- 300 a year are needed, one for each vacuum bellows, to join the moving end of its foil pack to a lift's plate.
- All positions are from the plane of the pack's last rim.
- On one side: a leaf of 0.13 mm 316L foil, 146 mm outside and 122 mm inside, to be joined helium tight round its rim. Its inner edge bulges 0.55 mm towards this part when free, and presses on it when the pack closes under vacuum.
- On the other side: a flat plate, at most 12 mm away. Its spigot, 120.9 mm across and 5 mm long, must centre this part. It carries an O-ring, 120 mm inside and 3 mm thick.
- The plate has eight holes for M4 screws on a 138 mm circle; the screws reach 4 to 4.5 mm past its face.
- Vacuum inside, 1 bar outside; up to 1,450 N along the axis.
- The part runs in a 165 mm well.

Between spigot and screws there is little width, so the O-ring seat is a plain step, 129 mm across and 2.3 mm deep, open to the bore. The spigot forms its inner wall. The O-ring is squeezed by 23% and fills about three quarters of the space, and 2.5 mm of steel remains between seat and threads.

The ring is 316L, to weld to the foil, and is turned from heavy tube to 146 mm outside, 121 mm inside and 10 mm long. The bore fits the spigot with 0.1 mm of play.

The M4 threads are 5.5 mm deep, in blind core holes 6.7 mm deep, because a through hole would leak into the vacuum. If all 1,450 N hung on the screws, each would carry 181 N.

On the foil side, a 0.3 mm lip with a notch behind it melts together with the thin rim. The face inside the lip is relieved by 1 mm, which clears the free leaf and stops it on closing.

CAD program (FreeCAD, mm):

```python
"""End ring. The weld lip at z = 0; the back face, on top, bolts to the host's moving plate."""

import FreeCAD as App
import Part
from FreeCAD import Vector

BORE_D = 121  # under the pack's bore, so that the solid ends guard its inner beads
CHAMFER = 0.4
EDGE_BREAK = 0.2
PACK_OD = 146
LIP_T = 0.3  # thin enough to melt with the foil
NOTCH_R = 0.5  # heat dam behind the lip
LIP_LAND = 0.8  # flat on which the end diaphragm lies
RELIEF_DEPTH = 1  # clears the free end diaphragm, and backs it when the pack closes under vacuum
RING_L = 10
SEAT_D = 129  # for an FKM O-ring 120 x 3, which fills 77% of it
SEAT_DEPTH = 2.3  # 23% of squeeze when the plate meets the back face
SCREWS = 8
SCREW_CIRCLE = 138  # on the air side of the O-ring
THREAD_D = 4  # M4
THREAD_PITCH = 0.7
THREAD_DEPTH = 5.5
CORE_D = THREAD_D - THREAD_PITCH
CORE_DEPTH = 6.7  # blind: the drill's point stays 1.7 from the vacuum side


def ring_section():
    """Section of the ring, with the relief and the notch that leave a weld lip at the edge of the face z = 0."""
    bore_r = BORE_D / 2
    seat_r = SEAT_D / 2
    pack_r = PACK_OD / 2
    land_r = pack_r - LIP_LAND
    seat_z = RING_L - SEAT_DEPTH
    points = [
        Vector(pack_r, 0, LIP_T + 2 * NOTCH_R),
        Vector(pack_r, 0, RING_L - CHAMFER),
        Vector(pack_r - CHAMFER, 0, RING_L),
        Vector(seat_r + EDGE_BREAK, 0, RING_L),
        Vector(seat_r, 0, RING_L - EDGE_BREAK),
        Vector(seat_r, 0, seat_z),
        Vector(bore_r + CHAMFER, 0, seat_z),
        Vector(bore_r, 0, seat_z - CHAMFER),
        Vector(bore_r, 0, RELIEF_DEPTH + EDGE_BREAK),
        Vector(bore_r + EDGE_BREAK, 0, RELIEF_DEPTH),
        Vector(land_r - RELIEF_DEPTH, 0, RELIEF_DEPTH),
        Vector(land_r, 0, 0),
        Vector(pack_r, 0, 0),
        Vector(pack_r, 0, LIP_T),
    ]
    notch = Part.Arc(points[-1], Vector(pack_r - NOTCH_R, 0, LIP_T + NOTCH_R), points[0])
    return Part.Face(Part.Wire(Part.makePolygon(points).Edges + [notch.toShape()]))


def screw_hole():
    """Core hole, thread and countersink of the screw on the x axis."""
    top = Vector(SCREW_CIRCLE / 2, 0, RING_L)
    down = Vector(0, 0, -1)
    core = Part.makeCylinder(CORE_D / 2, CORE_DEPTH, top, down)
    thread = Part.makeCylinder(THREAD_D / 2, THREAD_DEPTH, top, down)
    countersink = Part.makeCone(THREAD_D / 2 + EDGE_BREAK, THREAD_D / 2, EDGE_BREAK, top, down)
    return core.multiFuse([thread, countersink]).removeSplitter()


ring = ring_section().revolve(Vector(0, 0, 0), Vector(0, 0, 1), 360)
hole = screw_hole()
holes = [hole.rotated(Vector(0, 0, 0), Vector(0, 0, 1), i * 360 / SCREWS) for i in range(SCREWS)]

result = ring.cut(holes)
Part.show(result)
```
